- Upper plate of a two-blade folding propeller hub. With the hub's lower plate it holds both ends of the blade pivots.
- Datum: motor axis, x through the two pivots, mm.
- Pivots at x ±18: a steel bush 5.94 across, clamped endwise by an M4 screw from above. A bowed spring washer, 11.8 across, presses up against the plate round each bush.
- Hub's centre block: 14 along x, 22 across, its top level with the bushes. Two M3 screws at y ±6 run down through it into the motor.
- Blade roots, 16 wide, swing beneath through 104° each way.
- Each blade pulls outward with about 600 N at 4,600 rpm, shared by both plates.
- Used on clockwise and anticlockwise rotors. Rain. 600 needed yearly.

Without an upper plate each pivot screw would stand out of the hub as a cantilever under 600 N. With it the pull is shared, about 300 N to each plate.

The cap is a flat piece of 2 mm 6061-T6, cut by laser and anodised. On the 4 mm screw the pull makes 300 / (4 × 2) = 38 MPa of bearing pressure, far below the alloy's yield. From the pivot to the end of the plate there are 9 mm, so the hole can't tear out.

The outline is a round-ended slot, 54 x 20 mm. It covers the spring washers fully and stays within the 22 mm width of the block. The holes are 4.3 mm for the pivots and 3.4 mm for the hub screws. The plate is symmetrical and flat, so it fits either way up and on both senses of rotation, and it adds no imbalance. It weighs about 5 g.

The part in FreeCAD (millimetres):

```python
"""Hub cap."""

import math
import FreeCAD as App
import Part
from FreeCAD import Vector

PROP_PCD = 12
HUB_LENGTH = 56
HUB_WIDTH = 22
CAP_T = 2
PIVOT_X = 18


def polar(radius, angle):
    return radius * math.cos(math.radians(angle)), radius * math.sin(math.radians(angle))


def circle_points(diameter, count, start=0):
    return [polar(diameter / 2, start + 360 * k / count) for k in range(count)]


PIVOT_HOLES, PROP_HOLES = [(-PIVOT_X, 0), (PIVOT_X, 0)], circle_points(PROP_PCD, 2, 90)

r = (HUB_WIDTH - 2) / 2
x = (HUB_LENGTH - 2) / 2 - r
outline = Part.Wire([
    Part.LineSegment(Vector(-x, -r, 0), Vector(x, -r, 0)).toShape(),
    Part.Arc(Vector(x, -r, 0), Vector(x + r, 0, 0), Vector(x, r, 0)).toShape(),
    Part.LineSegment(Vector(x, r, 0), Vector(-x, r, 0)).toShape(),
    Part.Arc(Vector(-x, r, 0), Vector(-x - r, 0, 0), Vector(-x, -r, 0)).toShape(),
])
cap = Part.Face(outline).extrude(Vector(0, 0, CAP_T))

for points, diameter in ((PIVOT_HOLES, 4.3), (PROP_HOLES, 3.4)):
    for px, py in points:
        cap = cap.cut(Part.makeCylinder(diameter / 2, CAP_T + 2, Vector(px, py, -1)))

result = cap
Part.show(result)
```
